Side wall of a pool robot's flooded suction hull; 80,000 a year; sun, chlorine. Datum: outer face, outward positive; (x from middle, height above floor), mm.

- Flanged bushes Ø20, (±172.5, 47), (0, 153), (0, 27.4): 160 N, must not turn; barbs grip 4.2 behind the face.
- Guide wheels, bore 11.3, (±68, 130), 1.8 to 30.6 out.
- Cover: 4.2 screws there and at (±135, 54), seat 33 out.
- Chassis end 3 behind the face, underside at 16: 4.2 screws at (±46, 21.5), (±108, 21.5), (±130, 85.5).
- Handle roller Ø15.5, height 221, travel ±17, lifts 100 N. Its latch housing: 3.5 screws, (±40, 202), 18.2 behind; its two tabs reach into the plate at (±22.5, 195).
- Latch button 34 wide, height 244 to 253, sinks 7.5.
- Motor boss Ø33.5, (0, 153), ends 7 behind.
- Trim: 4.2 screws, (±70, 62), seat 26 out.
- Deck rests inside at (±31, 245.5).
- Track belt's underside, height 12.9, needs backing at x = 0, up to 12.5 out.
- Chassis tunnel about x = 0, roof at 59: its air must get out.
- Filter lids follow the plate's upper edge, 0.4 clear.

So many fixed points on one plate call for a single moulding, and ASA stands the sun. The plate is 3 mm thick. Above height 104 a 2.5 mm rim runs 15 mm inward and stiffens the edge.

The guide wheels turn directly on 11 mm posts. These and the two lower cover posts, 9.6 mm thick, stand 33 mm tall and are cored from behind, so they don't sink or cool slowly. The cover holds their outer ends, so the wheel posts are not cantilevers.

Each bush sits in a thickened boss with a small key beside it that stops it turning. The handle's slot is 16 mm high and lined 8.5 mm deep, which gives the roller a broad track instead of a 3 mm edge. A ring behind the upper bush centres the motor's boss. A shoe with its top at 12.5 mm backs the belt with 0.4 mm clearance. Ledges carry the chassis and deck, so the chassis screws only clamp, except when the robot hangs by its cable.

CAD program (CadQuery, mm):

```python
"""Side wall, built lying down: X along the robot, Y up from the floor, Z outward from the outer face."""

import math
import cadquery as cq

WALL, THIN = 3, 2.5
DRAFT, FINE = 1, 0.6  # on walls; on ribs, bosses and deep cores
PILOT = {2.9: 2.3, 3.5: 2.8, 4.2: 3.4}  # thread-forming screws
CLEAR = {2.9: 3.2, 3.5: 3.9, 4.2: 4.6}
BOSS = {2.9: 6.5, 3.5: 8, 4.2: 9}
ROLLER_X, ROLLER_R = 172.5, 47  # it stands on brushes and foam rings; the track lugs ride just clear of a flat floor
PULLEY_Z = 153
GUIDE_X = 68
GUIDE_Z = 130
ROLLER_TEETH = 18
PINION_TEETH = 7
TOOTH_PITCH = 11.2  # of the stretched track; an outer lug stands on every second tooth
BELT = 4
SHOE_HALF, SHOE_OUT, SHOE_THICK = 15, 12.5, 2.2  # keeps the track in mesh with the brush pinion
ROLLER_PITCH_R, PINION_PITCH_R = (n * TOOTH_PITCH / math.tau for n in (ROLLER_TEETH, PINION_TEETH))
SCRUB_Z = ROLLER_R - ROLLER_PITCH_R + PINION_PITCH_R  # the middle brush's axis
HUB_END = 1.8
BUSH_D = 20
BUSH_SEAT = 4.2
RIM_DEEP = 15
POD_DEEP = 8.5
SIDE_FOOT, POD_TOP = 13, 251
SIDE_WALL = [(192, SIDE_FOOT, 25), (192, 72, 18), (156, 78, 8), (147, 91.5, 4), (131.5, 92.5, 9), (128, 109, 30), (121.5, 134, 60), (104.5, 161.5, 60),
             (89, 177.5, 6), (59.5, 178.5, 7), (58, POD_TOP, 17)]
PIVOT_Z, SLOT_HALF, SLOT_WIDE = 221, 51, 16
RIBBED = [(54, 232.5, 1.5), (54, 247, 12)]
POD_RIBS = [25.5, 31, 36.5, 42, 47.5]
TAB_X, TAB_Z = 22.5, 195
COVER_SCREWS = [(135, 54), (GUIDE_X, GUIDE_Z)]
CHASSIS_SCREWS = [(46, 21.5), (108, 21.5), (130, 85.5)]
POST_DS = (9.6, 11)
POST_TOP = 33
TRIM_POSTS, TRIM_SEAT = [(70, 62)], 26  # a float on the gearmotor's side and a weight on the other level the robot in water
DECK_FOOT = 245.5
LATCH_TRAVEL = 7.5
LATCH_HALF = 31
LATCH_FOOT = 207
BUTTON_HALF = 17
BUTTON_Z = (244, 253)
HOUSING_BACK = -18.2
LATCH_SPRING_AT = -13.5
HOUSING_SCREWS = [(-40, 202), (40, 202)]
LATCH_SPRING = 27
LATCH_COIL = 8
FLOOR_Z = 16
TUNNEL_Z = 59
DRIVE_BOSS = 33.5


def both(half):
    """A symmetric list of corners from its right half."""
    return [*half, *[(-p[0], *p[1:]) for p in half[::-1] if p[0]]]


def pair(spots):
    return [(s * x, y) for x, y in spots for s in (-1, 1)]


def rect(x0, x1, y0, y1, r=0):
    return [(x0, y0, r), (x1, y0, r), (x1, y1, r), (x0, y1, r)]


def polar(r, degrees):
    return r * math.cos(math.radians(degrees)), r * math.sin(math.radians(degrees))


def lean(length, draft=FINE):
    return abs(length) * math.tan(math.radians(draft))


def corners(points):
    """Each corner with its radius and the directions in and out."""
    spots = [cq.Vector(*p[:2]) for p in points]
    for k, p in enumerate(points):
        yield spots[k], p[2] if len(p) > 2 else 0, (spots[k] - spots[k - 1]).normalized(), (spots[(k + 1) % len(spots)] - spots[k]).normalized()


def inset(points, d):
    """The same corners, d further in."""
    way = math.copysign(1, sum(p[0] * q[1] - q[0] * p[1] for p, q in zip(points, points[1:] + points[:1])))
    moved = []
    for p, r, a, b in corners(points):
        q = p + cq.Vector(-a.y - b.y, a.x + b.x) * (way * d / (1 + a.dot(b)))
        moved.append((q.x, q.y, max(r - math.copysign(1, a.cross(b).z) * way * d, 0.3) if r else 0))
    return moved


def outline(points, z=0):
    """A closed wire through corners (x, y) or (x, y, radius)."""
    path = cq.Workplane("XY", origin=(0, 0, z))
    for k, (p, r, a, b) in enumerate(corners(points)):
        half = math.acos(max(-1, min(1, a.dot(b)))) / 2
        start = p - a * (r * math.tan(half))
        path = path.lineTo(start.x, start.y) if k else path.moveTo(start.x, start.y)
        if r:
            middle = p + (b - a).normalized() * (r * (1 / math.cos(half) - 1))
            end = p + b * (r * math.tan(half))
            path = path.threePointArc((middle.x, middle.y), (end.x, end.y))
    return path.close().val()


def prism(points, z0, z1, draft=DRAFT):
    """The corners at z0, drawn to z1 and narrowing by the draft."""
    return cq.Workplane(obj=cq.Solid.makeLoft([outline(points, z0), outline(inset(points, lean(z1 - z0, draft)), z1)], True))


def pegs(d, z0, z1, spots=((0, 0),), draft=FINE):
    """Round posts, d across at z0, narrowing toward z1."""
    return cq.Workplane("XY").newObject([
        cq.Solid.makeCone(d / 2, d / 2 - lean(z1 - z0, draft), abs(z1 - z0), cq.Vector(x, y, z0), cq.Vector(0, 0, z1 - z0))
        for x, y in spots
    ])


def pilots(size, mouth, floor, spots=((0, 0),)):
    """Holes for thread-forming screws, at their size halfway down."""
    return pegs(PILOT[size] + lean(floor - mouth), mouth, floor, spots)


def arc_rib(spot, r0, r1, half, z0, z1):
    """The top of a drafted ring about a spot, `half` degrees to each side."""
    x, y = spot
    rim = [polar(2 * r1, 90 + a * half) for a in (-1, -0.5, 0, 0.5, 1)]
    fan = [(x, y + 1), *[(x + dx, y + dy) for dx, dy in rim]]
    ring = pegs(2 * r1, z0, z1, [spot]).cut(pegs(2 * r0 + 2 * lean(z1 - z0), z1, z0, [spot]))
    return ring.intersect(prism(fan, z0, z1, FINE))


shape, slot = both(SIDE_WALL), rect(-SLOT_HALF, SLOT_HALF, PIVOT_Z - SLOT_WIDE / 2, PIVOT_Z + SLOT_WIDE / 2, SLOT_WIDE / 2 - 0.1)
low_axles, posts = [*pair([(ROLLER_X, ROLLER_R)]), (0, SCRUB_Z)], pair(COVER_SCREWS)
axles = [*low_axles, (0, PULLEY_Z)]

wall = (
    prism(shape, 0, -RIM_DEEP, FINE)
    .cut(prism(inset(shape, THIN), -RIM_DEEP, -WALL, FINE))
    .cut(prism(rect(-220, 220, 0, 104), -RIM_DEEP - 1, -WALL))  # the rim runs along the lids only
    .union(prism(inset(slot, -THIN), -1, -POD_DEEP))
    .union(prism(inset(both(RIBBED), -THIN), -1, -POD_DEEP))
    .union(prism(rect(-BUTTON_HALF - 3, BUTTON_HALF + 3, 231, BUTTON_Z[1], 1), 0, -POD_DEEP))  # frame of the handle button
    .union(prism(rect(-BUTTON_HALF - 2.7, BUTTON_HALF + 2.7, 240.6, BUTTON_Z[1] - 0.3, 0.7), -POD_DEEP, -RIM_DEEP))
    .cut(prism(rect(-BUTTON_HALF - 1, BUTTON_HALF + 1, 231.4, 234.2), -POD_DEEP, -THIN))
)
for s in (-1, 1):
    ribbed = [(BUTTON_HALF + 3.2, RIBBED[0][1]), *RIBBED, (BUTTON_HALF + 3.2, RIBBED[1][1])]
    wall = wall.cut(prism([(s * x, *rest) for x, *rest in ribbed], 0, THIN - POD_DEEP))
for r in POD_RIBS:
    for x in (-r, r):
        wall = wall.union(prism(rect(x - 1, x + 1, 231.5, 248.5 - 4 * (abs(x) > 45)), -POD_DEEP + 1, -0.8))
wall = (
    wall
    .cut(prism(rect(-BUTTON_HALF - 0.5, BUTTON_HALF + 0.5, BUTTON_Z[0] - LATCH_TRAVEL - 0.3, 260), 0, -RIM_DEEP - 1))
    .cut(prism(slot, 0, THIN - POD_DEEP, FINE))
    .cut(prism(rect(-LATCH_HALF, LATCH_HALF, PIVOT_Z - SLOT_WIDE / 2 + 0.1, PIVOT_Z + SLOT_WIDE / 2 - 0.1), THIN - POD_DEEP, -POD_DEEP, 0))
)
for x in (-TAB_X, TAB_X):
    wall = wall.cut(prism(rect(x - 3, x + 3, TAB_Z - 2.2, TAB_Z + 2.2), 0, -WALL))
wall = (
    wall
    .union(pegs(BOSS[3.5], -1, HOUSING_BACK, HOUSING_SCREWS))
    .cut(pilots(3.5, HOUSING_BACK, -4, HOUSING_SCREWS))
    .union(prism(rect(-1, 1, LATCH_FOOT - LATCH_SPRING + 1, LATCH_FOOT - LATCH_TRAVEL - 1), -1, LATCH_SPRING_AT + LATCH_COIL / 2 + 0.4))  # guides the latch's spring
    .union(pegs(BUSH_D + 5.5, -1, -BUSH_SEAT, axles))  # seats of the bushes, each with a key
    .cut(cq.Workplane("XY").pushPoints(axles).circle(BUSH_D / 2).extrude(-BUSH_SEAT))
)
for x, z in axles:
    wall = wall.union(prism(rect(x + BUSH_D / 2 + 0.6, x + BUSH_D / 2 + 2.6, z - 2.3, z + 2.3), -1, 1.1))
for spot in low_axles:  # with the robot on its back, the brushes lie in these until their wheels go in
    wall = wall.union(arc_rib(spot, 11.1, 12.6, 75, -BUSH_SEAT, -10))
wall = wall.union(
    pegs(DRIVE_BOSS + 4.6, -1, -10, [(0, PULLEY_Z)]).cut(pegs(DRIVE_BOSS + 0.3, -10, -1, [(0, PULLEY_Z)]))
)  # centres the motor unit's seal boss
shoe = ROLLER_R - ROLLER_PITCH_R - BELT / 2 - 0.4
wall = (
    wall
    .union(prism(rect(-SHOE_HALF - 2, SHOE_HALF + 2, shoe - SHOE_THICK - 0.3, SIDE_FOOT + 1), 0, -WALL))
    .union(prism(both([(SHOE_HALF, shoe - SHOE_THICK), (SHOE_HALF, shoe - 1.2), (SHOE_HALF - 5, shoe)]), -1, SHOE_OUT, FINE))  # the shoe under the brush pinion's teeth
)
for x in (-31, 31):  # ledges that the deck lies on
    wall = wall.union(prism(rect(x - 10, x + 10, DECK_FOOT - 2.7, DECK_FOOT - 0.1), 1 - POD_DEEP, -RIM_DEEP - 4, FINE))
for d, spot in zip(POST_DS, COVER_SCREWS):  # the upper two carry the guide wheels
    wall = wall.union(pegs(d, 0, POST_TOP, pair([spot])))
wall = (
    wall
    .union(pegs(POST_DS[1] + 5, 0, HUB_END - 0.3, pair(COVER_SCREWS[1:])))
    .cut(pegs(6.2, -WALL, POST_TOP - 15, posts))
    .cut(pilots(4.2, POST_TOP, POST_TOP - 15, posts))
    .union(pegs(BOSS[4.2] + 0.4, 0, TRIM_SEAT, pair(TRIM_POSTS)))
)
for x, z in pair(TRIM_POSTS):
    wall = wall.union(prism(rect(x - 1, x + 1, z - 9, z + 9), 0, WALL))
wall = (
    wall
    .cut(pegs(5.6, -WALL, TRIM_SEAT - 15, pair(TRIM_POSTS)))
    .cut(pilots(4.2, TRIM_SEAT, TRIM_SEAT - 15, pair(TRIM_POSTS)))
    .cut(cq.Workplane("XY").pushPoints(pair(CHASSIS_SCREWS)).circle(CLEAR[4.2] / 2).extrude(-WALL))
)
for x in (-15, 15):  # the air leaves the chassis's tunnel here
    wall = wall.cut(prism(rect(x - 10, x + 10, TUNNEL_Z - 6, TUNNEL_Z, 2), 0, -WALL))
for x0, x1 in ((-100, -54), (54, 100)):  # ledges that the chassis stands on
    wall = wall.union(prism(rect(x0, x1, SIDE_FOOT + 0.3, FLOOR_Z - 0.1), -1, -7, FINE))

result = wall
```
